In a filling machine a crossbar lifts six dosing pistons, each through its own rod. If one head is blocked, its rod must stand still while the crossbar moves on.

Datum: the clamp face under the rod's foot.

- Foot: 20 mm high, bore 20.03 mm. A 2 mm pin crosses it at 14 mm and breaks at 2.5 to 3 kN.
- After that, foot and crossbar slide up the rod by as much as 365 mm.
- Piston: PTFE, underside at 469 mm, with a blind M12 thread 35 mm deep. It is screwed on while the rod is held.
- With the clamp open, the foot must slide off sideways.
- Thrust: 950 N in work, of which 848 N come from 3 bar on the 60 mm piston and the rest from friction.
- Surroundings: food or cosmetics may drip on it; rinsed at 80 °C.
- 360 a year.

After a blockage the foot must travel freely along the rod, and that rules the shape. The rod is a plain 20 mm all the way from foot to piston. When the crossbar has slid its full 365 mm, the foot's top stands at 385 mm, still 84 mm below the piston.

Ground 316L bar already has the finish and diameter for the 20.03 mm bore, and it stands product and hot rinse. Only the ends are turned and the cross holes drilled.

- **Top:** an M12 stud, 30 mm long, stays 5 mm short of the piston's thread end. The shoulder beside it passes the thrust.
- **Pin hole:** 2 mm, at 14 mm. Nothing else joins rod and foot.
- **Holding hole:** 6 mm, at 40 mm, clear above the foot. A bar through it stops the rod from turning while the piston is screwed on.
- **Lower end:** 1 mm behind the clamp face, so it doesn't catch when the foot slides off.

Buckling is remote: π² x 193,000 x 7,854 / 469² = 68 kN, against 3 kN at most.

CAD program (FreeCAD, mm):

```python
"""Piston rod. Only the shear pin holds it in its foot. Origin: on its axis, in the clamp face under the foot."""

import FreeCAD as App
import Part
from FreeCAD import Vector

X, Z = Vector(1, 0, 0), Vector(0, 0, 1)
PITCH = {3: 0.5, 4: 0.7, 5: 0.8, 6: 1, 8: 1.25, 10: 1.5, 12: 1.75, 16: 2}  # coarse threads, ISO 261
RELIEFS = {1.25: (2, 3), 1.5: (2.3, 4), 1.75: (2.6, 4.6)}  # for each pitch, how much thinner and how wide a thread's relief is, DIN 76


def turned(points):
    """A profile of corners (radius, z), revolved about the z axis."""
    corners = [Vector(radius, 0, z) for radius, z in points]
    profile = Part.Face(Part.makePolygon(corners + corners[:1]))
    return profile.revolve(Vector(0, 0, 0), Z, 360)


def stud(d, length, z=0):
    """Corners of a male thread on a shoulder at z, from its relief to its chamfered end."""
    thinner, wide = RELIEFS[PITCH[d]]
    root = (d - thinner) / 2
    return [(root, z), (root, z + wide), (d / 2, z + wide), (d / 2, z + length - (d / 2 - root)), (root, z + length)]


DOSE_BALL_NUT_Z = 432  # where the nut's flange bears
DOSE_SUPPORT_PILOT_L = 30
PLATE_TOP = 980
FERRULE_L = 20
SCREW_Z = PLATE_TOP - 2 - DOSE_SUPPORT_PILOT_L  # the ball screw's upper shoulder
CROSSBAR_TOP = SCREW_Z - DOSE_BALL_NUT_Z
PISTON_Z = 1005
PISTON_ROD_D = 20
PISTON_STUD = (12, 30)
PISTON_ROD_L = PISTON_Z - CROSSBAR_TOP - FERRULE_L  # from its foot's clamp face to the piston
TOMMY_D, TOMMY_Z = 6, 40
SHEAR_PIN_D = 2
SHEAR_PIN_Z = 14

r = PISTON_ROD_D / 2
rod = turned([(0, 1), (r - 1, 1), (r, 3), (r, PISTON_ROD_L), *stud(*PISTON_STUD, z=PISTON_ROD_L), (0, PISTON_ROD_L + PISTON_STUD[1])])
for d, z in [(SHEAR_PIN_D, SHEAR_PIN_Z), (TOMMY_D, TOMMY_Z)]:
    rod = rod.cut(Part.makeCylinder(d / 2, PISTON_ROD_D + 2, Vector(-r - 1, 0, z), X))

result = rod
Part.show(result)
```
